One sheet of the stator in a two-phase stepping motor; 192 make a stack of 96 mm, whose edge is also the motor's outer wall.

Requirements, measured from the shaft axis:
- Rotor 47.84 mm across with 50 teeth; air gap 0.08 mm. Two 48 mm spigots centre in the same bore.
- Frame 86 mm square. M6 mounting screws at ±34.8 mm need 10 mm of free width along the corners.
- Four M4 clamping screws at (37.5, 25) and quarter turns.
- One 3 mm grooved pin, pressed in at (22, 35.5).
- Each pole carries 18 turns of 1.37 mm wire, six side by side in the first layer, inside plastic liners that take up to 1.3 mm a side. The winding needle is 2.6 mm wide.
- Low detent torque, and 8.8 N m of holding torque from the stack.
- 960,000 sheets a year.

At 960,000 a year a progressive die is the only sensible tool. The strip is M400-50A, 0.5 mm thick, with bonding varnish. The 48 mm bore is ground after stacking, since loose sheets cannot hold a 0.08 mm gap. The die punches it at 47.8 mm, for 0.1 mm of stock a side. Punched at 48 mm it would have nothing to grind: taking 0.1 mm off each side would open the gap to 0.18 mm and leave the spigots loose. The grooves between the teeth are centred on the finished bore.

Eight poles stand 45° apart, which is 6.25 rotor pitches. Neighbours are thus a quarter pitch apart and serve the two phases. Each has six teeth at 6.9° against the rotor's 7.2°. The difference shifts the fourth harmonic, the main part of the detent torque, by 60° from tooth to tooth, so it cancels over six. Grooves of 1.85 mm leave teeth of about 1.05 mm.

Poles are 11 mm wide, with 5 mm of yoke behind them, since each side carries half a pole's flux. The slot is 12 mm deep for six wires and two liner walls, and its 3.2 mm mouth passes the needle. Screw holes are 4.5 mm. Corners step in to 29.5 mm for the mounting screws.

CAD program (build123d, mm):

```python
"""Stator lamination."""

import math
from build123d import *

FRAME = 86  # NEMA 34
CHANNEL, CHANNEL_R, EDGE_R = 29.5, 5.5, 4  # the corner channels clear the mounting screws
TIE_AT = (37.5, 25)
TIE_HOLE = 4.5
HALF = FRAME / 2
SHEET_T = 0.5  # the sheets are stacked under load to the stack's height within 0.25, with a sheet more or less as the strip runs
POLES, POLE_W, SHOE_BACK, YOKE_IN, SLOT_MOUTH = 8, 11, 26, 38, 3.2
BORE_D, BORE_STOCK = 48, 0.1  # the bore as ground after stacking, and what the die leaves a side for that
POLE_TEETH, POLE_TOOTH_PITCH, STATOR_GROOVE = 6, 6.9, 1.85
SLOT_R = 0.3
DOWEL_AT = (22, 35.5)
DOWEL_D = 3


def turned(point, angle):
    """A point or corner turned about the axis."""
    c, s = math.cos(math.radians(angle)), math.sin(math.radians(angle))
    return (point[0] * c - point[1] * s, point[0] * s + point[1] * c, *point[2:])


def four(*corners):
    """The corners of one quarter, repeated round the axis."""
    return [turned(p, a) for a in range(0, 360, 90) for p in corners]


def row(count, pitch):
    return [(k - (count - 1) / 2) * pitch for k in range(count)]


def notched(half, step, edge_r, root_r):
    """A square with its corners stepped in."""
    return four((half, step, edge_r), (step, step, root_r), (step, half, edge_r))


POLE_ANGLES = [k * 360 / POLES for k in range(POLES)]
HALF_POLE = 180 / POLES
WEDGE = math.tan(math.radians(HALF_POLE))
OUTLINE = notched(HALF, CHANNEL, EDGE_R, CHANNEL_R)
TIES = four(TIE_AT)
STATOR_GROOVES = [turned((BORE_D / 2, 0), a + b) for a in POLE_ANGLES for b in row(POLE_TEETH - 1, POLE_TOOTH_PITCH)]
UP = (Align.CENTER, Align.CENTER, Align.MIN)


def shape(corners, z=0):
    """A face through corners with their radii, at height z."""
    with BuildSketch(Plane.XY.offset(z)) as sketch:
        Polygon(*[p[:2] for p in corners], align=None)
        for x, y, r in (p for p in corners if len(p) > 2):
            fillet(sketch.vertices().sort_by_distance((x, y, 0))[0], r)
    return sketch.sketch


def slot_corners(inset=0):
    """The winding slot between the first two poles."""
    inner, outer, side = SHOE_BACK + inset, YOKE_IN - inset, POLE_W / 2 + inset
    return [(inner, inner * WEDGE), (inner, side), (outer, side), (outer, outer * WEDGE),
            turned((outer, -side), 2 * HALF_POLE), turned((inner, -side), 2 * HALF_POLE)]


def slot_punch():
    """The slot with its mouth, which runs into the bore."""
    middle, *corners = slot_corners()
    lip = math.hypot(*middle) - WEDGE * SLOT_MOUTH / 2
    mouth = [turned((r, side * SLOT_MOUTH / 2), HALF_POLE) for r, side in ((lip, 1), (BORE_D / 2 - 1, 1), (BORE_D / 2 - 1, -1), (lip, -1))]
    return [(*p, SLOT_R) for p in corners + mouth]


with BuildPart() as sheet:
    extrude(shape(OUTLINE), SHEET_T)
    Cylinder(BORE_D / 2 - BORE_STOCK, SHEET_T, align=UP, mode=Mode.SUBTRACT)
    for angle in POLE_ANGLES:
        extrude(shape([turned(p, angle) for p in slot_punch()]), SHEET_T, mode=Mode.SUBTRACT)
    with Locations(STATOR_GROOVES):
        Hole(STATOR_GROOVE / 2)
    with Locations(TIES):
        Hole(TIE_HOLE / 2)
    with Locations(DOWEL_AT):
        Hole(DOWEL_D / 2)

result = sheet.part
```
